- Holds a servo motor behind the tail of a robot's upper arm and lets its belt be tensioned.
- Datum: the motor's axis, x toward the arm, z = 0 on the arm's mounting ledges.
- Motor: flange 130 square, pilot 110, four M8 on a 145 circle, fitted from below. 5.5 kg.
- Ledges: a milled pocket, ±86 wide, that ends at x = 214, with M8 threads at x = 159 and 189, y = ±68.
- Belt pulley on the motor's shaft: 42 across its flanges, the lower of which runs at z = 9. The belt's middle is at z = 23.
- Belt: 25 wide, pulling along x with up to 1.1 kN, preload included.
- Tensioning: 2 mm each way.
- Inside a cover; dry, some dust.
- Yearly need: 24.

The pulley turns over the motor's bore, but the belt crosses the plate with its lower edge only 10.5 mm above the ledges, so the plate is 8 mm thick. Aluminium would give M8 threads a poor grip at that thickness; S235 gives them one diameter. It is laser-cut, tumbled to take off the edges, and zinc-plated.

The belt pulls 23 mm above the ledges: 1.1 kN × 23 mm = 25 N m. Even on the 53 mm left beside the motor's bore, that is about 44 MPa.

The plate is 278 × 164 mm. It passes the motor's flange by 7 mm at the free end and stops 8 mm short of the pocket's end, so it can slide. Four slots along x, for M8 screws, give the 2 mm each way. They lie in two pairs 30 mm apart, which keeps the motor square to the belt while it is drawn tight. The bore is 110.5 mm, a loose fit on the pilot, because the slots set the position anyway.

The model, in OpenSCAD:

```openscad
// A3 motor plate.

$fn = 96;

CLEAR_M8 = 9;
SERVO_1000_PILOT = 110;
SERVO_1000_PCD = 145;
SERVO_1000_M = 8;
A3_MOTOR_X = -244;
A3_PLATE_T = 8;

// n points on a bolt circle, straddling the x axis.
function ring(pcd, n) =
    [for (k = [0 : n - 1]) let (a = (k + 0.5) * 360 / n) pcd / 2 * [cos(a), sin(a)]];

function grid(xs, ys) = [for (x = xs, y = ys) [x, y]];

A3_PLATE_BOLTS = grid([-85, -55], [-68, 68]);

module rect(x0, x1, y0, y1, r) {
    translate([x0 + r, y0 + r])
        offset(r = r)
            square([x1 - x0 - 2 * r, y1 - y0 - 2 * r]);
}

module holes(d, points) {
    for (p = points)
        translate(p)
            circle(d = d);
}

module slots(d, play, points) {
    for (p = points)
        translate(p)
            hull()
                for (x = [-play, play])
                    translate([x, 0])
                        circle(d = d);
}

linear_extrude(A3_PLATE_T)
    difference() {
        rect(-72, -38 - A3_MOTOR_X, -82, 82, 10);
        circle(d = SERVO_1000_PILOT + 0.5, $fn = 192);
        holes(SERVO_1000_M, ring(SERVO_1000_PCD, 4));
        translate([-A3_MOTOR_X, 0])
            slots(CLEAR_M8, 2, A3_PLATE_BOLTS);
    }
```
